On a snow plough's lifting carrier, a 40 mm square arm with 2.5 mm walls slopes down at 55 degrees on the right-hand side, as seen from the front, and must continue level toward the blade. Take the point where the two centre lines meet as datum. The blade's upright pivot is 149.4 mm ahead and 142 mm inboard. The back of the blade's lower bar passes 123.5 mm ahead of that pivot, 5 to 30 mm below the level centre line, and this part must stop the blade squarely when its right end has swung back 25 degrees. Flat plates join it at 20 mm above and below the centre line. It carries 1.7 kN along its length, 85 N·m of bending at the datum and 400 N at the stop. It works in snow and salt, and one is built.

The simplest stop is the end of the member itself, cut to the blade's angle. So this is a length of S235 square tube with two mitres and a cap, and no separate stop piece.

The section repeats the arm's, 40 mm with 2.5 mm walls, so the walls meet all round the joint. Each tube takes half the 55 degree bend, which makes the rear mitre 27.5 degrees. The plates lie flat on its upper and lower faces for welding.

The nose is cut at 25 degrees, with its longer side inboard. From the pivot to the blade's bar along this centre line is (123.5 - 142 × sin 25°) / cos 25° = 70 mm. The length is therefore 149.4 + 70 = 219.4 mm on the centre line. The nose overlaps the bar by 15 mm in height.

An open nose would let salt slush in to rust the tube from inside, where paint does not reach. So a 3 mm S235 cap, 36 mm wide and 34 mm high, is set 3 mm inside the nose parallel to its cut and welded all round, with the weld kept below the edges that meet the blade. At its slant the cap takes up 36 × cos 25° + 3 × sin 25° = 33.9 mm of the 35 mm bore. That leaves about 0.5 mm on every side for the tube's tolerance, and its corners are filed to suit. The weld fills this gap, so the model draws the cap out to the walls. The arm's vent holes let the air out during welding, and screws close them afterwards.

Bending gives 85 / 4.27 = 20 MPa and the thrust about 5 more.

The model, in build123d:

```python
"""Runner right, as seen from the front. The origin is the datum; -y points ahead, +z up and +x outboard."""

import math
from build123d import *

EY = Vector(0, 1, 0)
SKIN = 1.5  # sheet on the blade's face
TUBE, WALL, BIG_TUBE, BIG_WALL, TUBE_R = 25, 2, 40, 2.5, 3
PIVOT_Y = -40
PIVOT_Z = 213
ARM_X, ARM_SLOPE, RUNNER_Z = 142, 55, 105
ARM_L = (PIVOT_Z - RUNNER_Z) / math.sin(math.radians(ARM_SLOPE))
KNEE_Y = PIVOT_Y - ARM_L * math.cos(math.radians(ARM_SLOPE))
KING_Y = -265
SWIVEL_MAX = 25
BLADE_FACE = 150
BLADE_BACK = BLADE_FACE - SKIN - TUBE
CAP_T, CAP_SINK = 3, 3  # the nose's cap, and how far it lies behind the cut


def tube_wall(size):
    return BIG_WALL if size == BIG_TUBE else WALL


def tube_section(plane, size):
    wall = tube_wall(size)
    with BuildSketch(plane) as section:
        RectangleRounded(size, size, TUBE_R)
        RectangleRounded(size - 2 * wall, size - 2 * wall, TUBE_R - wall, mode=Mode.SUBTRACT)
    return section.sketch


def cut_off(origin, outward):
    """A saw cut: takes away what lies beyond origin."""
    split(bisect_by=Plane(origin, z_dir=outward), keep=Keep.BOTTOM)


RUNNER_L = KNEE_Y - KING_Y + (BLADE_BACK - ARM_X * math.sin(math.radians(SWIVEL_MAX))) / math.cos(math.radians(SWIVEL_MAX))
side = 1
NOSE, AHEAD = Vector(0, -RUNNER_L, 0), (-EY).rotate(Axis.Z, side * SWIVEL_MAX)  # the nose's cut, and the way it faces

with BuildPart() as cap:  # drawn into the walls, as its weld fills the gap round it
    with Locations(NOSE):
        Box(BIG_TUBE - BIG_WALL, 2 * BIG_TUBE, BIG_TUBE - BIG_WALL)
    cut_off(NOSE - AHEAD * CAP_SINK, AHEAD)
    cut_off(NOSE - AHEAD * (CAP_SINK + CAP_T), -AHEAD)

with BuildPart() as tube:
    extrude(tube_section(Plane.XZ.offset(-BIG_TUBE), BIG_TUBE), amount=RUNNER_L + 2 * BIG_TUBE)
    cut_off((0, 0, 0), EY.rotate(Axis.X, ARM_SLOPE / 2))
    cut_off(NOSE, AHEAD)
    add(cap.part)

result = tube.part
```
